- Job: couple the shin tube of a prosthetic leg to the standard pyramid above the ankle, and let a fitter set and lock up to 7° of tilt in any direction.
- Datum: root of the pyramid, z up along the tube.
- Pyramid: 16 mm square at its top, with its corners turned to 21 mm across, 10 mm high, faces undercut by 14°. It stands on a dome of 22 mm radius whose centre is at z = −19.3.
- Tube: aluminium, 30 mm outside, 26 mm bore, lower end at z = 18, where its bore has a 1.1 mm chamfer.
- Fitters adjust it with a 4 mm hexagon key from four sides, and tighten the screws to 10 Nm.
- Loads: 2,000 N along the tube and 130 Nm of bending, at every step for years.
- Rain and sweat.
- Room: 45 mm across.
- 800 a year.

Four M8 set screws press on the pyramid's undercut faces and draw a hollow seat onto the dome. Slackening one and tightening its opposite tilts the leg. Each screw is square to its face, so it slopes by 14°.

I turn the body from quenched and tempered 420 bar, then drill and thread it. The head is 37 mm across. Its 24.5 mm bore takes the pyramid, and four 10 mm relief holes at 45°, plunged with an end mill, give the corners room at full tilt.

Above, the outside narrows to 30 mm, flush with the tube. A 25.88 mm spigot, 27 mm long, enters the tube and is glued over about 2,020 mm², between the tube's chamfer and the taper at its own end. It is hollow to save weight. At its root the section modulus is 964 mm³, so 130 Nm gives 135 MPa.

The weak spot is the edge of a screw hole, which I estimate at 530 MPa against 600 MPa yield. It needs a fatigue test.

The part in FreeCAD (millimetres):

```python
"""Pylon receiver."""

import math
import FreeCAD as App
import Part
from FreeCAD import Vector

UP = Vector(0, 0, 1)
ORIGIN = Vector(0, 0, 0)

PYRAMID_TOP, PYRAMID_H, PYRAMID_ANGLE, POST_D = 16, 10, 14, 21
DOME_R = 22
RECEIVER_D, RECEIVER_MOUTH_D, RECEIVER_SEAT_D, RECEIVER_BORE, RECEIVER_DEPTH = 37, 36.5, 33, 24.5, 11.5
RELIEF_D, RELIEF_RADIUS, RELIEF_TOP = 10, 9.5, 10.5  # room for the pyramid's corners at 7 degrees of tilt
SET_SCREW_D, SET_SCREW_L, SET_SCREW_Z = 8, 14, 6  # the tip meets the pyramid's face at this height


def dome_z(d):
    """Height of the dome at a diameter."""
    return math.sqrt(DOME_R**2 - d**2 / 4) - math.sqrt(DOME_R**2 - POST_D**2 / 4)


def pyramid_half(z):
    return PYRAMID_TOP / 2 - (PYRAMID_H - z) * math.tan(math.radians(PYRAMID_ANGLE))


MOUTH_Z = dome_z(RECEIVER_SEAT_D)
TUBE_D, TUBE_WALL = 30, 2
PLUG_NECK, PLUG_SHOULDER, PLUG_SPIGOT_L, PLUG_BORE, PLUG_MOUTH, PLUG_FILLET = 13, 18, 27, 21, 24, 1


def rounded(before, at, after, radius):
    """Start, middle and end of the arc that rounds the corner at a point."""
    a, b = (before - at).normalize(), (after - at).normalize()
    half = math.acos(a.dot(b)) / 2
    run = radius / math.tan(half)
    crown = at + (a + b).normalize() * (radius / math.sin(half) - radius)
    return at + a * run, crown, at + b * run


def receiver_profile():
    """From inside the bore, over the seat, up the outside, and back down through the plug."""
    bore = Vector(RECEIVER_BORE / 2, 0, dome_z(RECEIVER_BORE))
    seat_d = (RECEIVER_BORE + RECEIVER_SEAT_D) / 2
    seat = Vector(seat_d / 2, 0, dome_z(seat_d))
    mouth = Vector(RECEIVER_SEAT_D / 2, 0, MOUTH_Z)
    rim = Vector(RECEIVER_D / 2, 0, SET_SCREW_Z + 3)
    shoulder = Vector(TUBE_D / 2, 0, PLUG_SHOULDER)
    spigot = Vector(PLUG_R, 0, PLUG_END - 1)
    neck = rounded(rim, Vector(TUBE_D / 2, 0, PLUG_NECK + 1), shoulder, 3)
    root = rounded(shoulder, Vector(PLUG_R, 0, PLUG_SHOULDER), spigot, PLUG_FILLET)

    edges = [Part.Arc(bore, seat, mouth).toShape()]
    edges += Part.makePolygon([
        mouth,
        Vector(RECEIVER_MOUTH_D / 2, 0, MOUTH_Z),
        Vector(RECEIVER_D / 2, 0, SET_SCREW_Z + 1),
        rim,
        neck[0],
    ]).Edges
    edges.append(Part.Arc(*neck).toShape())
    edges += Part.makePolygon([neck[2], shoulder, root[0]]).Edges
    edges.append(Part.Arc(*root).toShape())
    edges += Part.makePolygon([
        root[2],
        spigot,
        Vector(PLUG_R - 0.3, 0, PLUG_END),
        Vector(PLUG_MOUTH / 2, 0, PLUG_END),
        Vector(PLUG_BORE / 2, 0, PLUG_SHOULDER + 3),
        Vector(PLUG_BORE / 2, 0, RECEIVER_DEPTH + 0.5),
        Vector(RECEIVER_BORE / 2, 0, RECEIVER_DEPTH - 2),
        bore,
    ]).Edges
    return Part.Face(Part.Wire(edges))


def receiver_holes():
    relief = Part.makeCylinder(RELIEF_D / 2, RELIEF_TOP - MOUTH_Z, Vector(-RELIEF_RADIUS, 0, MOUTH_Z), UP)
    # out points away from the pyramid, end is the outer end of the set screw
    out = Vector(math.cos(math.radians(PYRAMID_ANGLE)), 0, -math.sin(math.radians(PYRAMID_ANGLE)))
    end = Vector(pyramid_half(SET_SCREW_Z), 0, SET_SCREW_Z) + out * SET_SCREW_L
    set_screw = Part.makeCylinder(SET_SCREW_D / 2, SET_SCREW_L - 1, end + out * 2, out * -1)
    holes = [relief.rotated(ORIGIN, UP, 45 + 90 * k) for k in range(4)]
    holes += [set_screw.rotated(ORIGIN, UP, 90 * k) for k in range(4)]
    return holes


TUBE_BORE = TUBE_D - 2 * TUBE_WALL
PLUG_R, PLUG_END = TUBE_BORE / 2 - 0.06, PLUG_SHOULDER + PLUG_SPIGOT_L  # the spigot is glued into the tube

# the seam runs through a relief, clear of the set screws
receiver = receiver_profile().revolve(ORIGIN, UP, 360).rotated(ORIGIN, UP, 45)
receiver = receiver.cut(receiver_holes())

result = receiver
Part.show(result)
```
